A camera head on the second tube of a telescope; the third tube slides up through it. Datum: the lens's height on the tubes' axis, x towards the racks.

- Own tube: 30 mm square, 1 mm wall, ending at z = 100. Next tube: 22 mm square.
- Camera on a 34 mm screw square; its 48 × 136 mm board faces out at x = 62.
- Lamp, 38 mm across, at (60, 47, 60).
- Pulley, 15 across and 6 wide, on a 3 mm pin at y = 19.5, z = 114; load up to 300 N if the winch stalls.
- The next stage's cord ends at y = −22.75.
- Two 4 mm coiled leads at y = −44, x = 0 and 20.
- A 6 × 3 magnet underneath at (56, −31).
- Closed, the heads' cases rest on each other 140 mm apart.
- Removable, to renew cords. 12 a year.

Eight things meet here in a few centimetres, so the head is one PA12 print. Machined or folded, it would be an assembly.

The camera case is a box open to the front with 1.6 mm walls, exactly 140 mm high, so closed heads stack on it. Behind it a sleeve grips the tube over 30 mm. It stands 0.5 mm off each side, and crush ribs take up the gap. Two tapping screws hold it and pin the tube's wall.

Inside the tube's mouth a guide 15 mm long leaves the next tube 0.6 mm of play. It is also the top stop for that tube's slide.

The pulley runs between cheeks 6.6 mm apart. Each is 4.7 mm thick, so 300 N presses the pin's seats with 300 / (2 × 4.7 × 3) = 11 MPa. A bridge 0.4 mm above the pulley keeps a slack cord in its groove. The leads press into slits in a side lug.

CAD program (CadQuery, mm):

```python
"""Lower head."""

import cadquery as cq

SIGNS = (-1, 1)
PILOT = 2.3  # for 2.9 tapping screws in PA12
PCB_T = 1.6
PRINT_GAP, RIB_R = 0.5, 1  # sintered nylon stays this far off a tube on each side; crush ribs centre the tube, and two screws hold it, without glue, so that the head comes off

MAGNET_H = 3
CASE_BACK, CASE_FRONT, CASE_W, CASE_LOW, CASE_TOP, CASE_WALL = 27, 62, 52, -35, 105, 1.6
CASE_LEAD_X = 39
CASE_LEAD_Z = 60
CASE_LEAD_D = 8
LAMP_LEAD_D = 5
CAMERA_T = 3
CAMERA_PITCH = 34
BOARD_X = CASE_FRONT - PCB_T
BOARD_SCREW_Z = 90
CAMERA_SCREWS = [(i * CAMERA_PITCH / 2, j * CAMERA_PITCH / 2) for i in SIGNS for j in SIGNS]
BOARD_SCREWS = [(i * CAMERA_PITCH / 2, BOARD_SCREW_Z) for i in SIGNS]
LAMP_D = 38
LAMP_X = 32
LAMP_PITCH = 28
HEAD_LAMP = (60 - LAMP_X, 47, 60)
HEAD_LAMP_LEAD = (45, 28)
SECTIONS = [(40, 2), (30, 1), (22, 1), (15, 1)]  # square tube: side, wall
HEAD_CAP = 5
HEAD_SLEEVE = 30
HEAD_GUIDE = 15
HEAD_WALL = 2
SLIDE_PLAY = 0.6
SECTION_TOP = CASE_TOP - HEAD_CAP
CORD_WAY = 4
CORD_SIDES = (180, 90, 270)
CORD_EYE = 2
HEAD_SCREW_L, HEAD_SCREW_IN, KEEPER_GAP, KEEPER_T = 13, 10, 0.4, 2
COIL_CORD = 4
COIL_X, COIL_Y, COIL_LUG_Z, COIL_LUG_T, COIL_LEAD_Z = (0, 20, 40), -44, 14, 8, 0  # each coil has a lane of its own
HEAD_SEATS = [(COIL_X[2], COIL_X[0]), COIL_X[:2], COIL_X[1:], COIL_X[2:]]  # in each head's lug: for the lead that comes, and for the one that goes on
HOME_AT, HOME_D = (56, -31), 6  # a reed switch in the base head finds the next head's magnet when the telescope is in
PULLEY_R, PULLEY_Z, PULLEY_W, PULLEY_PIN, PULLEY_PIN_L = 7, CASE_TOP + 9, 6, 3, 16
CORD_R = [(SECTIONS[k][0] - 2 * SECTIONS[k][1] + SECTIONS[k + 1][0]) / 4 for k in range(3)]  # the middle of the gap between two sections
PULLEY_BORE = PULLEY_PIN + 0.1


def block(xs, ys, zs):
    spans = (xs, ys, zs)
    return cq.Workplane("XY", origin=tuple(sum(span) / 2 for span in spans)).box(*(abs(b - a) for a, b in spans))


def about(width, middle=0):
    return middle - width / 2, middle + width / 2


def turned(body, angle):
    return body.rotate((0, 0, 0), (0, 0, 1), angle)


def square_socket(side, low, height):
    """A printed socket for a square tube, with two crush ribs on each side."""
    across, along = side + 2 * RIB_R, 0.7 * side
    plane = cq.Workplane("XY", origin=(0, 0, low))
    ribs = plane.rarray(across, along, 2, 2).circle(RIB_R).extrude(height)
    ribs = ribs.union(plane.rarray(along, across, 2, 2).circle(RIB_R).extrude(height))
    return plane.rect(side + 2 * PRINT_GAP, side + 2 * PRINT_GAP).extrude(height).cut(ribs)


def camera_housing():
    """An open box on +x, with four bosses for camera and board and two for the board's top."""
    case = block((CASE_BACK, CASE_FRONT), about(CASE_W), (CASE_LOW, CASE_TOP)).edges("|X").fillet(3)
    case = case.cut(block((CASE_BACK + CASE_WALL, CASE_FRONT), about(CASE_W - 2 * CASE_WALL), (CASE_LOW + CASE_WALL, CASE_TOP - CASE_WALL)))
    case = case.union(
        cq.Workplane("YZ", origin=(BOARD_X - CAMERA_T, 0, 0))
        .pushPoints(CAMERA_SCREWS).circle(3).extrude(-(BOARD_X - CAMERA_T - CASE_BACK - 1))
    )
    case = case.union(
        cq.Workplane("YZ", origin=(BOARD_X, 0, 0))
        .pushPoints(BOARD_SCREWS).circle(3).extrude(-(BOARD_X - CASE_BACK - 1))
    )
    case = case.cut(
        cq.Workplane("YZ", origin=(CASE_FRONT, 0, 0))
        .pushPoints(CAMERA_SCREWS + BOARD_SCREWS).circle(PILOT / 2).extrude(-16)
    )
    case = case.cut(cq.Workplane("XZ", origin=(CASE_LEAD_X, -CASE_W / 2, CASE_LEAD_Z)).circle(CASE_LEAD_D / 2).extrude(-CASE_WALL))
    return case.cut(cq.Workplane("YZ", origin=(CASE_BACK, 0, CASE_LEAD_Z)).circle(CASE_LEAD_D / 2).extrude(CASE_WALL))


def head_screws(k, d, depth):
    """On the two sides that neither the camera nor the cord takes; they hold in long bosses and pin the section's wall, and their tips end short of the next section."""
    seat = SECTIONS[k + 1][0] / 2 + SLIDE_PLAY + 0.1 + HEAD_SCREW_L
    screw = cq.Workplane("YZ", origin=(seat, 0, SECTION_TOP - HEAD_SCREW_IN)).circle(d / 2).extrude(-depth)
    first, second = [turned(screw, side) for side in CORD_SIDES if side != CORD_SIDES[k]]
    return first.union(second)


k = 1

side, wall = SECTIONS[k]
outer, low, keeper = side + 2 * PRINT_GAP + 2 * HEAD_WALL, SECTION_TOP - HEAD_SLEEVE, PULLEY_Z + (2 * PULLEY_R + 1) / 2 + KEEPER_GAP
lamp_x, lamp_y, lamp_z = HEAD_LAMP[0] + LAMP_X, HEAD_LAMP[1], HEAD_LAMP[2]

cap = camera_housing()
cap = cap.union(block(about(outer), about(outer), (low, CASE_TOP)))
cap = cap.union(block((side / 2, CASE_BACK + 1), about(min(outer, 30)), (low, CASE_TOP)))

cap = cap.union(block((lamp_x - 10, lamp_x), (CASE_W / 2 - 1, lamp_y + LAMP_D / 2 - 1), about(10, lamp_z)))
cap = cap.cut(
    cq.Workplane("YZ", origin=(lamp_x + PCB_T, lamp_y, lamp_z))
    .pushPoints([(i * LAMP_PITCH / 2, 0) for i in SIGNS]).circle(PILOT / 2).extrude(-11)
)
cap = cap.cut(
    cq.Workplane("XZ", origin=(HEAD_LAMP_LEAD[0], CASE_W / 2, HEAD_LAMP_LEAD[1]))
    .circle(LAMP_LEAD_D / 2).extrude(CASE_WALL)
)

coil_lug = (COIL_LUG_Z, COIL_LUG_Z + COIL_LUG_T)
cap = cap.union(block((min(HEAD_SEATS[k]) - 6, COIL_X[-1] + 6), (COIL_Y - 5, 1 - CASE_W / 2), coil_lug))
for x in HEAD_SEATS[k]:  # a cord is pressed in through the slit, and bonded
    cap = cap.cut(cq.Workplane("XY", origin=(x, COIL_Y, COIL_LUG_Z)).circle((COIL_CORD + 0.1) / 2).extrude(COIL_LUG_T))
    cap = cap.cut(block(about(COIL_CORD - 1, x), (COIL_Y - 5, COIL_Y), coil_lug))
cap = cap.cut(cq.Workplane("XZ", origin=(CASE_LEAD_X - 4, -CASE_W / 2, COIL_LEAD_Z)).circle(CASE_LEAD_D / 2).extrude(-CASE_WALL))

lug = (CASE_LOW, CASE_LOW + MAGNET_H + 5)
cap = cap.union(block(about(10, HOME_AT[0]), (HOME_AT[1] - 5, 1 - CASE_W / 2), lug))
cap = cap.cut(cq.Workplane("XY", origin=(*HOME_AT, lug[0])).circle((HOME_D + 0.1) / 2).extrude(MAGNET_H))

eye = CORD_R[k + 1] + 2 * PULLEY_R
cap = cap.union(turned(block((side / 2, eye + 4), about(8), (SECTION_TOP, CASE_TOP)), CORD_SIDES[k + 1]))
cap = cap.cut(turned(cq.Workplane("XY", origin=(eye, 0, SECTION_TOP)).circle(CORD_EYE / 2).extrude(HEAD_CAP), CORD_SIDES[k + 1]))

cheeks = (CORD_R[k] + 1, CORD_R[k] + PULLEY_R + 5)
for j in SIGNS:
    cheek = block(cheeks, (j * (PULLEY_W + 0.6) / 2, j * PULLEY_PIN_L / 2), (SECTION_TOP - 10, keeper))
    cap = cap.union(turned(cheek, CORD_SIDES[k]))
cap = cap.union(turned(block(cheeks, about(PULLEY_PIN_L), (keeper, keeper + KEEPER_T)), CORD_SIDES[k]))  # keeps a slack cord in the pulley's groove
pin = cq.Workplane("XZ", origin=(CORD_R[k] + PULLEY_R, 0, PULLEY_Z)).circle(PULLEY_BORE / 2).extrude(PULLEY_PIN_L / 2, both=True)
cap = cap.cut(turned(pin, CORD_SIDES[k]))
cap = cap.union(head_screws(k, 7, HEAD_SCREW_L - 2))

cap = cap.cut(square_socket(side, low - 1, HEAD_SLEEVE + 1))
guide = about(side - 2 * wall - 2 * PRINT_GAP)
cap = cap.union(block(guide, guide, (SECTION_TOP - HEAD_GUIDE, SECTION_TOP)))
way = about(SECTIONS[k + 1][0] + SLIDE_PLAY)
cap = cap.cut(block(way, way, (low, CASE_TOP)))
cap = cap.cut(turned(block((0, side / 2 - wall), about(CORD_WAY), (low, CASE_TOP)), CORD_SIDES[k]))
cap = cap.cut(head_screws(k, PILOT, HEAD_SCREW_L + 1))

result = cap
```
